- Upper end piece of a spring-driven net roller: it passes the spring's torque to the tube and runs on a fixed axle.
- Datum: the tube's upper end, z upward.
- Tube: 22 outside, 19.2 bore, with three grooves, 3 wide and 0.6 deep.
- Axle: 4 mm, zinc-plated steel, right through. A fixed socket, 8 across, ends at z 6; leave 0.8 of end float below it.
- Spring: 0.8 mm wire, top coil at z -4.7, end turned inward, up to 72 N mm. Its bore closes to 13.6, and its coils have 12.5 of slack along the axis.
- A loose core, 13 across, reaches up to z -26.8.
- The net's roll is 32.8 across when tight and needs a flange. Fixed parts stand 17.9 from the axis.
- A tug on the net gives 50 N sideways.
- Make 400,000 a year.

Acetal runs dry on a plated axle, so the plug is moulded in it, as a straight pull parted at the flange.

The torque comes in through a 13 mm arbor below, with a 1.6 mm wall and a slit 1.2 mm wide for the spring's end. The slit runs the arbor's full 22 mm, more than the coils' 12.5 mm of slack, so the end cannot jump out. The arbor stops at z -26, 0.8 mm above the core.

The torque leaves through a spigot 4 mm long, whose three keys fit the tube's grooves. The flange is 34.8 mm across, 1 mm beyond the tight roll and 0.5 mm inside the fixed parts.

An 8 mm hub rises to z 5.2, which sets the end float and lengthens the 4.3 mm bearing bore to 9.2 mm. Round the hub the plug is cored from above.

CAD program (CadQuery, mm):

```python
"""Drive plug."""

import math

import cadquery as cq

DRAFT = 0.5
PLAY, FIT = 0.3, 0.15  # of running and of locating fits
RIB = 1.2
SOCKET_D = 8
SOCKET_Z = 174
ROD_D = 4
TUBE_D, TUBE_WALL, TUBE_Z, TUBE_L = 22, 1.4, 21, 147
KEYS, KEY_W, KEY_H = 3, 3, 0.6  # grooves in the smooth bore
FLANGE_D, FLANGE_T, PLUG_L, END_FLOAT = 34.8, 1.2, 4, 0.8  # the flange reaches past the tight roll and clears the fixed parts
ARBOR_D = 13
ARBOR_WALL = 1.6
SLIT_W, SLIT_L = 1.2, 22  # longer than the coil can close up, so no knock frees a tang
COIL_WIRE = 0.8


def drafted(length, angle=DRAFT):
    """How far a wall moves sideways over a length."""
    return length * math.tan(math.radians(angle))


spigot_r = TUBE_D / 2 - TUBE_WALL - FIT
core_r = spigot_r - RIB
core_z = ARBOR_WALL - PLUG_L
core_draft = drafted(FLANGE_T - core_z, 1)
hub_z = SOCKET_Z - END_FLOAT - TUBE_Z - TUBE_L  # the hub ends under the fixed socket; SOCKET_Z and TUBE_Z are heights in the whole product, where the tube's upper end is at 168
rod_r = (ROD_D + PLAY) / 2
arbor_z = -PLUG_L - SLIT_L
arbor_draft = drafted(SLIT_L)

# flange, spigot, arbor and hub; the flange's shoulder is at z = 0
plug = (
    cq.Workplane("XZ")
    .polyline(
        [
            (rod_r, hub_z),
            (SOCKET_D / 2 - drafted(hub_z - FLANGE_T, 1), hub_z),
            (SOCKET_D / 2, FLANGE_T),
            (SOCKET_D / 2 + core_draft, core_z),  # cored from above, round the hub
            (core_r - core_draft, core_z),
            (core_r, FLANGE_T),
            (FLANGE_D / 2, FLANGE_T),
            (FLANGE_D / 2, 0),
            (spigot_r, 0),
            (spigot_r - drafted(PLUG_L), -PLUG_L),
            (ARBOR_D / 2, -PLUG_L),  # arbor for the spring
            (ARBOR_D / 2 - arbor_draft, arbor_z),
            (ARBOR_D / 2 - ARBOR_WALL + arbor_draft, arbor_z),
            (ARBOR_D / 2 - ARBOR_WALL, -PLUG_L),
            (rod_r, -PLUG_L),
        ]
    )
    .close()
    .revolve(360, (0, 0), (0, 1))
)

# keys on the spigot, for the grooves in the roller
key = (
    cq.Workplane("XY", origin=(spigot_r, 0, 0))
    .placeSketch(cq.Sketch().rect(2 * KEY_H, KEY_W - 2 * FIT).vertices().fillet(0.2))
    .extrude(-PLUG_L, taper=DRAFT)
)
for i in range(KEYS):
    plug = plug.union(key.rotate((0, 0, 0), (0, 0, 1), i * 360 / KEYS))

# slit for the spring's tang
slit = (
    cq.Workplane("XZ")
    .polyline(
        [
            (COIL_WIRE / 2 - SLIT_W, -PLUG_L),
            (COIL_WIRE / 2, -PLUG_L),
            (COIL_WIRE / 2 + arbor_draft, arbor_z),
            (COIL_WIRE / 2 - SLIT_W - arbor_draft, arbor_z),
        ]
    )
    .close()
    .extrude(-ARBOR_D)
)

result = plug.cut(slit)
```
